Two belts leave each gearmotor of a mower, side by side on the same shaft, and each needs a toothed pulley: 20,000 a year. The belt is HTD 5M, 9 mm wide, and drives a 36-tooth pulley that must turn 2.25 times slower. Each pulley has 11.5 mm of the shaft, which is 8 mm in diameter with a flat 3 mm from its axis; whatever comes next on the shaft, a second pulley or a 30 mm washer, closes its outer end, and there is room for 34 mm of diameter. A stuck wheel can load one pulley with 1.8 N m, and the casing is damp.

The ratio fixes 36 / 2.25 = 16 teeth, 24.3 mm over their tips. At 20,000 a year, pressing and sintering forms teeth, flange and flatted bore in one stroke, provided that nothing undercuts. So there is only one flange, 30 mm across and 1.5 mm thick. The next item on the shaft guides the belt's other edge.

The toothed face is 10 mm long, which gives the 9 mm belt 0.5 mm at each side. The flat carries the torque: 1.8 N m acts on half its width, with a lever of about 1.8 mm, so it presses with some 1,000 N on 2.65 × 11.5 mm. That is 33 MPa on average and about twice that at the edge, which steel bears and a plastic would creep under. Between bore and tooth roots, 5.9 mm of metal remains. Zinc plating protects it from the damp, but only if resin seals the pores of the sintered steel first: open ones would soak up the plating bath and rust from within.

CAD program (CadQuery, mm):

```python
"""Drive pulley."""

import math
import cadquery as cq

BELT_PITCH = 5
DRIVE_TEETH = 16
SHAFT_D, SHAFT_FLAT = 8, 3  # the flat's distance from the axis
PULLEY_FLANGE = 1.5
PULLEY_FACE = 10
PULLEY_FLANGE_D = 30
PULLEY_LENGTH = PULLEY_FLANGE + PULLEY_FACE
PITCH_LINE = 0.57
GROOVE_DEPTH = 2.2
GROOVE_R = 1.6
GROOVE_FLANK = 6
TIP_R = 0.43


def flat_shaft(diameter, flat, length):
    shaft = cq.Workplane("XY").circle(diameter / 2).extrude(length)
    beyond_flat = (
        cq.Workplane("XY")
        .center(flat + diameter / 2, 0)
        .rect(diameter, diameter)
        .extrude(length)
    )
    return shaft.cut(beyond_flat)


def pulley_teeth(teeth, length):
    """An HTD 5M pulley: round grooves with open flanks, and rounded tips."""
    radius, flank = teeth * BELT_PITCH / (2 * math.pi) - PITCH_LINE, math.radians(GROOVE_FLANK)
    centre = radius - GROOVE_DEPTH + GROOVE_R
    x, y = centre - GROOVE_R * math.sin(flank), GROOVE_R * math.cos(flank)
    groove = (
        cq.Workplane("XY")
        .moveTo(x, -y)
        .threePointArc((centre - GROOVE_R, 0), (x, y))
        .lineTo(x + 2, y + 2 * math.tan(flank))
        .lineTo(x + 2, -y - 2 * math.tan(flank))
        .close()
        .extrude(length)
    )
    body = cq.Workplane("XY").circle(radius).extrude(length)
    for i in range(teeth):
        body = body.cut(groove.rotate((0, 0, 0), (0, 0, 1), i * 360 / teeth))
    body = (
        body.edges("|Z")
        .filter(lambda e: math.hypot(e.Center().x, e.Center().y) > radius - 0.001)
        .fillet(TIP_R)
    )
    # a tooth, not a groove, on +x
    return body.rotate((0, 0, 0), (0, 0, 1), 180 / teeth)


def pulley_bore():
    return flat_shaft(SHAFT_D + 0.08, SHAFT_FLAT + 0.04, PULLEY_LENGTH)


flange = cq.Workplane("XY").circle(PULLEY_FLANGE_D / 2).extrude(PULLEY_FLANGE)

result = pulley_teeth(DRIVE_TEETH, PULLEY_LENGTH).union(flange).cut(pulley_bore())
```
